Below a doorway in a light card cabinet, a caster pushes up on the floor with about 110 N, and this piece has to carry that load sideways to two upright panels. From its middle, standing on the floor, the 1.5 mm panels cross it at 242.5 mm to either side, each 30 degrees off square, with notches 16 mm high that hold it down; the caster's swivel lies 37.5 mm toward one end and 8 mm in front, among four bolts on a 48 mm square with 10 mm washers. One is built, for dry use, and it should block as little of the doorway as it can.

This is a beam on two supports. The nearer panel takes 110 × 280 / 485 = 64 N, so the bending moment over the caster is 64 × 205 = 13,000 N mm.

A 6 mm plywood strip on edge, 30 mm high, has a section modulus of 900 mm³ and sees about 14 MPa. It is cut by laser from flat sheet. Being 6 mm thick, it passes between the two rows of bolt heads.

The full height is kept only over the middle 162 mm. From there the top slopes to 16 mm at the ends, where the moment fades and the panels' notches sit on it. The ends run 8 mm past the panels' centre planes, so the slanted panels bear on their full thickness.

The part in OpenSCAD (millimetres):

```openscad
// Caster beam. Stands on the floor behind the doorway, over the caster; the two upright panels hold its ends down.
//
// Drawn lying flat: x runs along it from its middle, y is the height above the floor, and z is its thickness.

$fn = 96;

pad_t = 6;
caster_beam_x = 420;
caster_beam_h = 30;
caster_beam_end = 16;
caster_beam_tip = 8;
side_angle = 60;

span = caster_beam_x * tan(side_angle / 2);

// The right half of the outline, from the floor up to the top.
half = [
    [span + caster_beam_tip, 0],
    [span + caster_beam_tip, caster_beam_end],
    [span - caster_beam_tip, caster_beam_end],
    [span / 3, caster_beam_h]
];

linear_extrude(height = pad_t)
    polygon(concat(
        half,
        [for (i = [len(half) - 1 : -1 : 0]) [-half[i][0], half[i][1]]]
    ));
```
